Housing of the worm drive that turns a robot's head. Origin on the upright output axis at mid-height; x right, y back, z up; mm.
- Fixed to a 3 mm sheet at z −23.5 by M4 from below: x −9 and 22, y ±14. The head turns 4 above z 23.5.
- Output shaft: two flanged 688 bearings (8 × 16 × 5, flange 18 × 1). The upper comes pressed on the shaft; the lower flange must not stand out of the foot.
- Worm wheel, 30 across, at mid-height; worm along y at x 23, its 625 bearing (5 × 16 × 5) at y −17 to −12.
- NEMA 17 motor on the back, y 22, in line with the worm.
- Slotted switch above the wheel, M2 at (0,17.3) in x,z; cover on the back, M2.5 at (−13,±17).
- 3 mm stop dowel on top: radius 17, 210°. M8 cable gland on the left: y 12, z −7.
- A push of 30 N on the head gives 11 N m at the upper shaft bearing. 20 yearly.

Gear centres and bearings must stay true to each other, so they share one solid block: 6061-T6, 70 × 44 × 47 mm, milled and anodised. The 11 N m becomes about 11 / 0.0425 = 260 N on the lower shaft bearing. The upper one also takes the push itself, 260 + 30 = 290 N. The block takes both easily.

Both gear pockets open to the back and are milled first. The wheel's is 40 mm deep and leaves a 4 mm front wall; the worm's is 34 mm deep, with the 625 seat in its floor. The motor and a small cover then close them.

Four long screws come from the front into the motor. Their holes are 3.5 mm, oversize for M3, because the worm's bearing lines the motor up.

The shaft bore is 15.99 mm for the lower bearing, which is pressed in. It opens to 16 mm at the top, where the upper bearing arrives on its shaft and has to slide. A recess 19 mm across and 1.5 mm deep sinks the lower flange above the foot. Two spare M4 holes are tapped in the front.

The part in build123d (millimetres):

```python
"""Pan housing."""

import math
from typing import NamedTuple
from build123d import *

BEARINGS = {"608": (8, 22, 7), "625": (5, 16, 5), "688": (8, 16, 5), "698": (8, 19, 6), "6202": (15, 35, 11), "3202": (15, 35, 15.9), "6807": (35, 47, 7), "6905": (25, 42, 9), "6007": (35, 62, 14)}
HOUSED = {size: round(outside - 0.01 * (size not in ("608", "698")), 2) for size, (_, outside, _) in BEARINGS.items()}  # bearing seats, bored M7; H7 where the inner ring is pressed
PRESSED = {d: round(d - 0.02, 2) for d in (3, 4, 5)}  # reamed for a dowel
PAN_H = 47
PAN_X = (-24, 46)
NECK_DEPTH = 44


class Gearing(NamedTuple):
    """A worm set and the length of its motor."""
    module: float
    starts: int
    worm_d: float
    hub_d: float
    teeth: int
    wheel_w: float
    motor_l: float

    @property
    def lead(self):
        return self.starts * math.pi * self.module


PAN_GEARS = Gearing(0.8, 2, 18, 13, 35, 7, 40)
WORM_X = (PAN_GEARS.worm_d + PAN_GEARS.module * PAN_GEARS.teeth) / 2  # from the wheel's axis to the worm's
STEPPER_HOLES = 31
WHEEL_POCKET, WORM_POCKET, POCKET_W, POCKET_ROUND = (-18, 13, 40), (0, 37, 34), 23, 5.5  # from, to, depth
VANE_Z = 10
OPTO_SCREW = 17.3
COVER_SCREWS = [(-13, -17), (-13, 17)]
PAN_FEET = [(x, y) for x in (-9, 22) for y in (-14, 14)]
PAN_FRONT_HOLES = [(x, -18) for x in (-15, 29)]  # spare mounting holes
PAN_GLAND = (12, -7)
STOP_PIN_R, STOP_PIN_ANGLE = 17, 30
FLANGE_SINK = 1.5
PITCH = {2: 0.4, 2.5: 0.45, 3: 0.5, 4: 0.7, 5: 0.8, 6: 1, 8: 1.25}
LEAD_IN = 0.5
DRILL_POINT = 0.3
REAMER_ROOM = 0.6
RIGHT = (1, 0, 0)
LEFT = (-1, 0, 0)
BACK = (0, 1, 0)
FRONT = (0, -1, 0)
LOW = (Align.CENTER, Align.CENTER, Align.MIN)
CUT = Mode.SUBTRACT


def polar(r, angle):
    return r * math.cos(math.radians(angle)), r * math.sin(math.radians(angle))


def corners(w, h, about=(0, 0)):
    return [(about[0] + x * w / 2, about[1] + y * h / 2) for x in (-1, 1) for y in (-1, 1)]


def facing(point, way, x_way=None):
    return Plane(point, x_dir=x_way, z_dir=way).location


def on_top(points, z):
    return [Pos(x, y, z) for x, y in points]


def from_below(points, z):
    return [Pos(x, y, z) * Rot(180, 0, 0) for x, y in points]


def on_wall(points, y, way):
    return [facing((x, y, z), way, RIGHT) for x, z in points]


def rod(d, z0, z1, at=((0, 0),), mode=Mode.ADD):
    with Locations(*on_top(at, z0)):
        Cylinder(d / 2, z1 - z0, align=LOW, mode=mode)


def block(x, y, z, mode=Mode.ADD):
    with Locations((sum(x) / 2, sum(y) / 2, sum(z) / 2)):
        Box(abs(x[1] - x[0]), abs(y[1] - y[0]), abs(z[1] - z[0]), mode=mode)


def both(size):
    return -size / 2, size / 2


def half_section(points):
    """A face in XZ through points (diameter, z)."""
    return Face(Wire.make_polygon([(d / 2, 0, z) for d, z in points]))


def sink(places, rows):
    """Round holes through rows (diameter, depth)."""
    rows = [(0, rows[0][1]), *rows] + [(0, rows[-1][1])] * bool(rows[-1][0])
    cutter = Solid.revolve(half_section([(d, -depth) for d, depth in rows]), 360, Axis.Z)
    with Locations(*places):
        add(cutter, mode=CUT)


def hole(places, d, depth):
    sink(places, [(d, 0), (d, depth)])


def seat(places, d, depth):
    sink(places, [(d + 2 * LEAD_IN, 0), (d, LEAD_IN), (d, depth)])


def tapped(places, d, depth):
    core, floor = d - PITCH[d], depth + 2 * PITCH[d]
    sink(places, [(d, 0), (d, depth), (core, depth), (core, floor), (0, floor + DRILL_POINT * core)])


def reamed(places, d, depth):
    core, floor = round(d - 0.2, 1), depth + REAMER_ROOM
    sink(places, [(d, 0), (d, depth), (core, depth), (core, floor), (0, floor + DRILL_POINT * core)])


def rounded(w, h, r, at=(0, 0), plane=Plane.XY):
    with BuildSketch(plane) as outline:
        with Locations(at):
            RectangleRounded(w, h, r)
    return outline.sketch


NECK_BACK = NECK_DEPTH / 2
STEPPER_POINTS = corners(STEPPER_HOLES, STEPPER_HOLES, (WORM_X, 0))
NECK_POCKETS = [*(((x1 - x0, POCKET_W, POCKET_ROUND, ((x0 + x1) / 2, 0)), depth) for x0, x1, depth in (WHEEL_POCKET, WORM_POCKET)),
                ((8, 14, 2.5, (0, OPTO_SCREW - 3.7)), 5), ((8, 10, 2.5, (0, VANE_Z + 0.25)), 13.2)]  # wheel, worm, switch ear, switch


def worm_box(x, height):
    """The block with its gear pockets, the worm's bearing seat, switch recess, motor and cover screws, and shaft bore."""
    with BuildPart() as box:
        block(x, both(NECK_DEPTH), both(height))
        for outline, depth in NECK_POCKETS:
            extrude(rounded(*outline, Plane.XZ.offset(-NECK_BACK)), depth, mode=CUT)
        worm_seat = on_wall([(WORM_X, 0)], NECK_BACK - WORM_POCKET[2], BACK)
        seat(worm_seat, HOUSED["625"], BEARINGS["625"][2])
        hole(worm_seat, 13, BEARINGS["625"][2] + 1)
        tapped(on_wall([(0, OPTO_SCREW)], NECK_BACK - 5, BACK), 2, 5)
        tapped(on_wall(COVER_SCREWS, NECK_BACK, BACK), 2.5, 6)
        sink(on_wall(STEPPER_POINTS, -NECK_BACK, FRONT), [(6, 0), (6, 3), (3.5, 3), (3.5, NECK_DEPTH)])  # oversize: the worm's bearing lines the motor up
        rod(HOUSED["688"], *both(height), mode=CUT)  # right through, to the lower flanged bearing's size; the top is opened for the upper one below
    return box.part


with BuildPart() as housing:
    add(worm_box(PAN_X, PAN_H))
    hole(from_below([(0, 0)], -PAN_H / 2), 19, FLANGE_SINK)
    seat(from_below([(0, 0)], FLANGE_SINK - PAN_H / 2), HOUSED["688"], 1)
    seat([Pos(0, 0, PAN_H / 2)], BEARINGS["688"][1], PAN_H / 2)  # H7: the upper bearing comes pressed on its shaft
    tapped(from_below(PAN_FEET, -PAN_H / 2), 4, 8)
    tapped(on_wall(PAN_FRONT_HOLES, -NECK_BACK, FRONT), 4, 8)
    reamed(on_top([polar(STOP_PIN_R, STOP_PIN_ANGLE + 180)], PAN_H / 2), PRESSED[3], 5)
    hole([facing((PAN_X[0], *PAN_GLAND), LEFT)], 8, 13)

result = housing.part
```
